One shell must cover the front and right flank (right as seen from the front) of a welded steel cabinet, from 239 to 740 mm above the ground, and meet a second shell at two opposite corners; 200 cabinets a year. The plan is given by the vehicle beneath: from the centre, in mm, the front is flat to ±140 at 440, then passes (207, 421), (280, 352) and (300, 322), with 25 mm corner radii. The right flank needs a doorway for a 556 × 418 mm door, centred at mid-length and 486 up, which weighs about 4 kg and hangs at its rear edge on two hinges, each with two M4 screws 26 mm apart at heights 351 and 621. A stop button sits in a tray, 77 × 56 mm inside, behind the front's centre at 651 up. The shell is welded to 4 mm plates at floor and roof, and people lean on it.

The frame inside carries the load, so the skin only has to stay flat and take a knock: 1.5 mm DC01, laser-cut in one strip about 1.33 m long, with its corners rolled to 25 mm outside.

Wrapping two sides in one piece leaves only two vertical seams. Both lie in the middle of a short corner facet, where the weld can be ground flush and is hardest to see after powder coating.

The doorway is 560 × 422 mm, a 2 mm gap all round the door. The thin sheet can't hold a thread, so four 5.4 mm holes beside it take clinch nuts for the hinges. The stop button's window is 76 × 55 mm, slightly smaller than its tray, so the sheet covers the tray's edge and the weld behind it. All cut edges are deburred, since hands meet them.

The part in CadQuery (millimetres):

```python
"""Front skin, as it stands on the vehicle: the front faces -Y, the flank with the doorway +X, and z is the height above the ground."""

import cadquery as cq

PLAN = [(140, 440), (207, 421), (280, 352), (300, 322)]  # one corner of the plan that base and cabinet share
PLAN_R = 25
HALF_W, HALF_L = PLAN[-1][0], PLAN[0][1]
CABINET_Z = 239
DECK_Z = 740
SKIN_T = 1.5
DOOR_HALF = 280
DOOR_Z = (275, 697)
DOOR_GAP = 2
HINGE_Z, HINGE, HINGE_SCREWS = (621, 351), (19, 42, 4), (12, 13)
STOP_Z = 651
STOP_WINDOW = (76, 55)

HINGE_AXIS = (HALF_W + HINGE[2], DOOR_HALF - DOOR_GAP / 2)
CLINCH_HOLE = 5.4  # for an M4 clinch nut


def hinge_screws(side):
    return [(HINGE_AXIS[1] + side * HINGE_SCREWS[0], z + step * HINGE_SCREWS[1]) for z in HINGE_Z for step in (1, -1)]


SKIN_SEAM = tuple((a + b) / 2 for a, b in zip(*PLAN[2:]))  # welded and ground flush

# The whole cabinet wall, open at the top and bottom
plan = [
    *((x, -y) for x, y in PLAN),
    *((x, y) for x, y in PLAN[::-1]),
    *((-x, y) for x, y in PLAN),
    *((-x, -y) for x, y in PLAN[::-1]),
]
skin = (
    cq.Workplane("XY", origin=(0, 0, CABINET_Z))
    .polyline(plan)
    .close()
    .extrude(DECK_Z - CABINET_Z)
    .edges("|Z")
    .fillet(PLAN_R)
    .faces("|Z")
    .shell(-SKIN_T)
)

# Only the front and the doorway flank remain, parted square to the wall at both seams
sx, sy = SKIN_SEAM
nx, ny = PLAN[2][1] - PLAN[3][1], PLAN[3][0] - PLAN[2][0]
front = (
    cq.Workplane("XY", origin=(0, 0, CABINET_Z - 1))
    .polyline([
        (sx + nx, sy + ny),
        (sx - nx, sy - ny),
        (nx - sx, ny - sy),
        (-sx - nx, -sy - ny),
        (-sx - nx, -HALF_L - 20),
        (sx + nx, -HALF_L - 20),
    ])
    .close()
    .extrude(DECK_Z - CABINET_Z + 2)
)
skin = skin.intersect(front)

# Doorway and hinge screws
doorway = (
    cq.Workplane("XY")
    .box(10, 2 * DOOR_HALF, DOOR_Z[1] - DOOR_Z[0])
    .edges("|X")
    .fillet(1)
    .translate((HALF_W, 0, sum(DOOR_Z) / 2))
)
screw_holes = (
    cq.Workplane("YZ", origin=(HALF_W, 0, 0))
    .pushPoints(hinge_screws(1))
    .circle(CLINCH_HOLE / 2)
    .extrude(5, both=True)
)
skin = skin.cut(doorway).cut(screw_holes)

# Stop window in the front
stop = (
    cq.Workplane("XY")
    .box(STOP_WINDOW[0], 10, STOP_WINDOW[1])
    .edges("|Y")
    .fillet(3)
    .translate((0, -HALF_L, STOP_Z))
)
skin = skin.cut(stop)

result = skin
```
